This is the turning base of a fire monitor: it rides round a fixed upright spindle and holds the worm that turns it. Heights are from its foot.

- Bearings, 80 × 100 × 10, angular contact, back to back: at 1–11 and 23–33 mm.
- Worm wheel on the spindle: 101.4 mm across, 12 mm wide, centred at 46 mm.
- Worm: level at 46 mm, 60.1 mm right of the axis, running fore and aft. Bearings 15 × 32 × 9 lie 27–36 mm ahead of the axis and 33–42 mm behind it. A 24 mm shaft seal closes the rear at 48 mm.
- Motor: 60 mm square plate, four M4 at 49 mm pitch, 54 mm ahead.
- Water elbow on top: 108 mm spigot, 18 mm deep, shoulder at 84 mm, four radial M6 at 75 mm.
- Lid below: six M5 on 110 mm.

The jet pushes with 1.6 kN at 174 mm; water lifts the elbow with 3.6 kN. Gears and bearings need greasing. Outdoors, wet; 60 a year.

An upright bore and a crossing worm barrel make an awkward block to mill from solid, and sixty a year won't pay for a die. So it is sand cast in A356 round a core, then machined at seats and faces and painted.

The mould parts at worm height, 46 mm up, and the outside tapers 1.5° both ways from 122 mm. About 6 mm of wall remains round the elbow's spigot and nearly 10 mm at the lower bearing.

A 12 mm rib with a 94 mm bore stands between the two bearing seats, and both outer rings bear on it. The jet tilts the housing with 1.6 kN × 157 mm = 251 N m about the bearings' middle, and the rib passes the thrust on.

The gear room is 104 mm wide, 1.3 mm clear of the wheel all round. The worm bore is 32 mm right through to the far bearing, so the worm goes in from the motor's end. A web backs the motor flange. One grease port serves the teeth, another the space between the bearings.

The model, in CadQuery:

```python
"""Slew housing. The origin is on the upright axis at worm height, 46 mm above the foot; -y is ahead and -x is right.
The constants for heights count from the ground, 662 mm below the foot."""

from math import asin, cos, radians, tan
import cadquery as cq

BEARINGS = {"7002": (15, 32, 9), "71816": (80, 100, 10)}
SLEW_BEARING = "71816"  # a preloaded back-to-back angular contact pair, which the water pulls apart with 3.6 kN at 8 bar
SHOULDERS = {SLEW_BEARING: (86, 94)}  # for the inner and the outer ring
SPOT_FACE = 2
TIGHT = 0.02
EDGE = 0.5  # lead-in on turned edges
DRAFT = 1.5
DRUM_LID_PCD = 110
TURRET_D, TURRET_Z, SLEW_WORM_Z, SLEW_BEARINGS, FOOT_D, FOOT_SCREW_Z = 122, (662, 746), 708, (663, 685), 108, 737
ELBOW_FOOT = 728
GEAR_ROOM = 104
GREASE_PORTS = [(0, 706), (90, 679)]
SLEW_TEETH = 64
WORM_MODULE, WORM_D = 1.5, 24
LEAD_ANGLE = asin(WORM_MODULE / WORM_D)
WORM_CASE_D = 45
WORM_CASE = (-54, 48)
WORM_BEARINGS = (-36, 33)
WORM_SEAL = (24, 5)
MOTOR_PLATE = 60
MOTOR_PLATE_PITCH = 49

foot, top, lower, upper = (z - SLEW_WORM_Z for z in (*TURRET_Z, *SLEW_BEARINGS))
_, outer, width = BEARINGS[SLEW_BEARING]
worm_centres = round((WORM_MODULE * SLEW_TEETH / cos(LEAD_ANGLE) + WORM_D) / 2, 1)


def worm_plane(y):
    """A workplane across the worm's axis, with z toward the rear and x toward the worm wheel."""
    return cq.Workplane(cq.Plane(origin=(-worm_centres, y, 0), xDir=(1, 0, 0), normal=(0, 1, 0)))


def drafted(x, y0, y1, w, height):
    """A cast pad that tapers away from the parting plane both ways."""
    return (
        cq.Workplane("XY", origin=(x, (y0 + y1) / 2, 0))
        .rect(w, y1 - y0)
        .extrude(height, both=True, taper=DRAFT)
    )


def radial_drill(d, start, angle, z):
    """A drill from the radius start outward through the turret wall, at that angle and height."""
    return (
        cq.Workplane("YZ", origin=(start, 0, z - SLEW_WORM_Z))
        .circle(d / 2)
        .extrude(TURRET_D / 2 + 1 - start)
        .rotate((0, 0, 0), (0, 0, 1), angle)
    )


def slew_housing_casting():
    lean = tan(radians(DRAFT))
    r = TURRET_D / 2
    turret = (
        cq.Workplane("XZ")
        .polyline([(0, foot), (r + lean * foot, foot), (r, 0), (r - lean * top, top), (0, top)])
        .close()
        .revolve(360, (0, 0), (0, 1))
    )
    barrel = worm_plane(WORM_CASE[0] + 2).circle(WORM_CASE_D / 2).extrude(WORM_CASE[1] - WORM_CASE[0] - 2)
    flange = drafted(-worm_centres, WORM_CASE[0] - 1, WORM_CASE[0] + 10, MOTOR_PLATE + 1, MOTOR_PLATE / 2)
    web = drafted(-46, WORM_CASE[0] + 8, WORM_CASE[0] + 26, 16, MOTOR_PLATE / 2 - 1)  # web behind the flange
    return turret.union(barrel).union(flange).union(web)


housing = slew_housing_casting()

# upright bore: elbow foot, gear room and the two slew bearings
seat_r = (outer - TIGHT) / 2
shoulder_r = SHOULDERS[SLEW_BEARING][1] / 2
elbow_seat = ELBOW_FOOT - 0.5 - SLEW_WORM_Z
housing = housing.cut(
    cq.Workplane("XZ")
    .polyline([
        (0, top),
        (FOOT_D / 2 + EDGE, top),
        (FOOT_D / 2, top - EDGE),
        (FOOT_D / 2, elbow_seat),
        (GEAR_ROOM / 2, elbow_seat),
        (GEAR_ROOM / 2, upper + width),
        (seat_r + EDGE, upper + width),
        (seat_r, upper + width - EDGE),
        (seat_r, upper),
        (shoulder_r, upper),
        (shoulder_r, lower + width),
        (seat_r, lower + width),
        (seat_r, foot + EDGE),
        (seat_r + EDGE, foot),
        (0, foot),
    ])
    .close()
    .revolve(360, (0, 0), (0, 1))
)

# faces of the worm case
housing = housing.cut(worm_plane(WORM_CASE[0] - 5).rect(MOTOR_PLATE + 2, MOTOR_PLATE + 12).extrude(5))
housing = housing.cut(worm_plane(WORM_CASE[1]).circle((WORM_CASE_D + 1) / 2).extrude(5))

# worm bore, with the seal at the rear
worm_r = BEARINGS["7002"][1] / 2
worm_end = WORM_BEARINGS[1] + BEARINGS["7002"][2]
seal_r = WORM_SEAL[0] / 2
housing = housing.cut(
    cq.Workplane("XY", origin=(-worm_centres, 0, 0))
    .polyline([
        (0, WORM_CASE[0]),
        (worm_r + EDGE, WORM_CASE[0]),
        (worm_r, WORM_CASE[0] + EDGE),
        (worm_r, worm_end),
        (seal_r, worm_end),
        (seal_r, WORM_CASE[1] - EDGE),
        (seal_r + EDGE, WORM_CASE[1]),
        (0, WORM_CASE[1]),
    ])
    .close()
    .revolve(360, (0, 0), (0, 1))
)

# motor plate screws
housing = housing.cut(
    worm_plane(WORM_CASE[0])
    .rarray(MOTOR_PLATE_PITCH, MOTOR_PLATE_PITCH, 2, 2)
    .circle(4 / 2)
    .extrude(8.5)
)

# drum lid screws
housing = housing.cut(
    cq.Workplane("XY", origin=(0, 0, foot))
    .polarArray(DRUM_LID_PCD / 2, 0, 360, 6)
    .circle(5 / 2)
    .extrude(12)
)

for angle in range(0, 360, 90):
    housing = housing.cut(radial_drill(6.2, 50, angle, FOOT_SCREW_Z))
    housing = housing.cut(radial_drill(11.5, TURRET_D / 2 - SPOT_FACE, angle, FOOT_SCREW_Z))
for angle, z in GREASE_PORTS:
    housing = housing.cut(radial_drill(8, 45, angle, z))
    housing = housing.cut(radial_drill(11.5, TURRET_D / 2 - SPOT_FACE, angle, z))

result = housing
```
